Each main terminal of our breaker cradle is screwed to a copper stub that passes through a moulded plastic wall. The screws pull copper against copper, so nothing clamps the wall itself. Its thickness varies from the mould, and it creeps with time; the joint would then rattle. We need something springy between the wall and the terminal's flange.

Taking the stub's axis as centre: the flange is 64 mm square, and the wall's window 46.4 mm square. The stub's boss in it is about 45.5 mm square where it leaves the wall. Between wall and flange the gap is 1.6 mm nominal. The screws lie inside the boss's outline.

The copper warms with its load of 630 A, in rooms up to 40 °C. Nothing has to be sealed. There are six per cradle, so 18,000 a year.

The part only has to stay springy in a 1.6 mm gap for years, next to warm copper. Silicone keeps its elasticity there better than common rubbers. A flat square ring does the job, cut from 2 mm sheet on a steel-rule die, which is cheap at 18,000 a year.

Squeezing 2 mm to 1.6 is 20 %. A new ring can therefore follow a wall that is up to 0.4 mm thinner before it goes slack. Over the years silicone takes a set, which next to warm copper can cost half of the squeeze. So count on 0.4 / 2 = 0.2 mm for the mould's scatter and the creep together.

Rubber keeps its volume, so the ring spreads as it is pressed. It is 5.5 mm wide, from a 47 mm opening to 58 mm outside, and grows to 5.5 x 2 / 1.6 = 6.9 mm, about 0.7 on each edge. The opening leaves 0.8 to the boss, so the rubber doesn't jam against it. Outside, 3 mm remain to the flange's edge, and the ring stays covered.

The model, in FreeCAD:

```python
"""Terminal gasket. Squeezed between flange and wall, it takes up the moulding's tolerance and creep."""

import FreeCAD as App
import Part
from FreeCAD import Vector

PAD_R = 4
GASKET_T = 2
STUB_BOSS = 46


def pad(w, h, r):
    """A plate w by h in (x, z), GASKET_T thick from y = 0, with its corners rounded to r."""
    box = Part.makeBox(w, GASKET_T, h, Vector(-w / 2, 0, -h / 2))
    corners = [e for e in box.Edges if e.BoundBox.YLength > GASKET_T / 2]
    return box.makeFillet(r, corners)


result = pad(58, 58, PAD_R + 5).cut(pad(STUB_BOSS + 1, STUB_BOSS + 1, PAD_R))
Part.show(result)
```
